- Lets leaked hydrogen out at the top of a drone's hull, and keeps showers out.
- Fits a 16 mm hole in a level plastic sheet, 1.5 mm thick. The sheet's upper face is the datum.
- Gas gathers right under the sheet, and none of it may be held back there.
- No moving parts: it must work without power.
- Outdoors, 0 to 40 °C, sunlight, downwash from the rotors.
- 100 a year.

Hydrogen rises by itself, so a permanent opening under a rain cap is enough. The shape has an undercut between cap and flange, which a simple two-part mould can't release; printed in PA12 it is one piece and needs no tool.

A 15.8 mm plug fills the hole and ends flush with the sheet's underside, so that no rim holds gas back. A flange 21.8 mm across and 2 mm thick gives the bond its area. The stem above is hollow, with an 11.8 mm bore, and a slot 6 mm wide and 5 mm high cuts through it from side to side.

The slot starts 3 mm above the sheet, so a film of water runs past below it. The cap overhangs the stem by 4 mm, 6 mm above the slot's lower edge. That shades the slot from rain slanting up to about 34° from the vertical. Flatter, driven rain can get in, and has to be tested.

The model, in CadQuery:

```python
"""Roof vent."""

import cadquery as cq

ROOF_SHEET = 1.5
VENT_D = 16

r = VENT_D / 2 - 0.1
vent = (
    cq.Workplane("XZ")
    .polyline([(r - 2, -ROOF_SHEET), (r, -ROOF_SHEET), (r, 0), (r + 3, 0), (r + 3, 2), (r, 2), (r, 9), (r + 4, 9), (r + 2, 13), (0, 14), (0, 9), (r - 2, 9)])
    .close()
    .revolve(360, (0, 0, 0), (0, 1, 0))
    .cut(cq.Workplane("XY").box(30, 6, 5).translate((0, 0, 5.5)))
)

result = vent
```
